- Trim that closes a slot in the front of a cart's white plastic body and continues a silver stripe from above.
- Heights are from the floor. The slot is 90 mm wide, with a round bottom at 278 mm, and runs on upward.
- The body's wall is 3 mm thick there, curved in plan to a radius of 243 to 250 mm and leaning back about 1 degree.
- From 366.4 mm up, the next length of trim continues. It leans forward 1.5 degrees, and at its lower end its face lies 1.5 mm behind the body's. Its section is to run on: a flat floor 68 mm wide, 7 mm behind the middle of its face, with sides that slope out at 12 in 8.
- Steel tubes stand 19 mm or more behind the face.
- The body is open at the back while it is built up. No fixing may show.
- It carries no load but cleaning cloths and fingers.
- 100 a year.

No fixing may show, so the insert is bonded from behind. A flange reaches 7 mm beyond the slot's outline and laps the inside of the 3 mm wall, with 0.15 mm left for glue. The visible part fills the slot with a gap of 0.4 mm, and a further 0.8 mm separates it from the trim above.

The face is rounded to a 244 mm radius, while the recess has a flat floor. Wall thickness therefore varies round the rim, and a mould for so few pieces wouldn't pay. PA12, printed in powder, takes the shape as it is. It is then filled and painted silver to match the stripe.

The recess has the given section, 68 mm wide and 7 mm deep, but its depth is taken from the body's face. At the joint its floor therefore stands 1.5 mm in front of the floor above, and the stripe shows a step. Before the part is made, the recess and the cut behind its floor must be tilted, so that both lie 1.5 mm deeper at the top end and as drawn at the foot. The narrow rim stays flush with the body and keeps a step of about 1 mm. Behind the recess the floor is cut back to 2 mm, enough for a surface that only fingers touch. At its deepest the piece reaches 11 mm behind the face, 8 mm short of the tubes.

The part in CadQuery (millimetres):

```python
"""Lower insert. y is the height from the floor, measured along the leaning face; z points out of the face, whose middle lies at z = 0."""

import cadquery as cq

WALL = 3  # formed ABS
SEAM_R = 256
COLUMN_Z = 400  # from here up the stripe narrows
GLUE = 0.15  # bond line
INSERT_Z, INSERT_SEAM, INSERT_HALF = 278, 366, 45  # bottom
INSERT_BEVEL, INSERT_DEPTH, INSERT_FLOOR, INSERT_LAP = 11, 7, 2, 7


def insert_outline(z, grow=0):
    """The parallel lower end of the stripe as seen from the front, up to COLUMN_Z."""
    half, shoulder = INSERT_HALF + grow, INSERT_Z + INSERT_HALF
    return (
        cq.Workplane("XY", origin=(0, 0, z))
        .moveTo(half, COLUMN_Z)
        .lineTo(-half, COLUMN_Z)
        .lineTo(-half, shoulder)
        .threePointArc((0, INSERT_Z - grow), (half, shoulder))
        .close()
    )


def insert_layer(grow, radius, axis_z, bottom, span):
    """The outline down to z = bottom, under a face of that radius."""
    low, high = span
    face = cq.Workplane("XZ", origin=(0, low, axis_z)).circle(radius).extrude(low - high)
    return insert_outline(bottom, grow).extrude(1 - bottom).intersect(face)


def insert_body(face_r, span):
    """A length of the insert, on a face of that radius: bevelled rim, flat floor and a flange that laps the shell."""
    back = INSERT_DEPTH + INSERT_FLOOR
    rim = insert_layer(-0.4, face_r, -face_r, -back - 1, span)
    flange = insert_layer(INSERT_LAP, face_r - WALL - GLUE, -face_r, -back - 2, span)
    bevel = cq.Solid.makeLoft(
        [
            insert_outline(-INSERT_DEPTH, -INSERT_BEVEL).val(),
            insert_outline(1, 1).val(),
        ],
        True,
    )
    recess = insert_outline(-back, -INSERT_BEVEL).extrude(-3)
    return rim.union(flange).cut(cq.Workplane(obj=bevel)).cut(recess)


result = insert_body(SEAM_R - 12, (INSERT_Z - 20, INSERT_SEAM - 0.4))
```
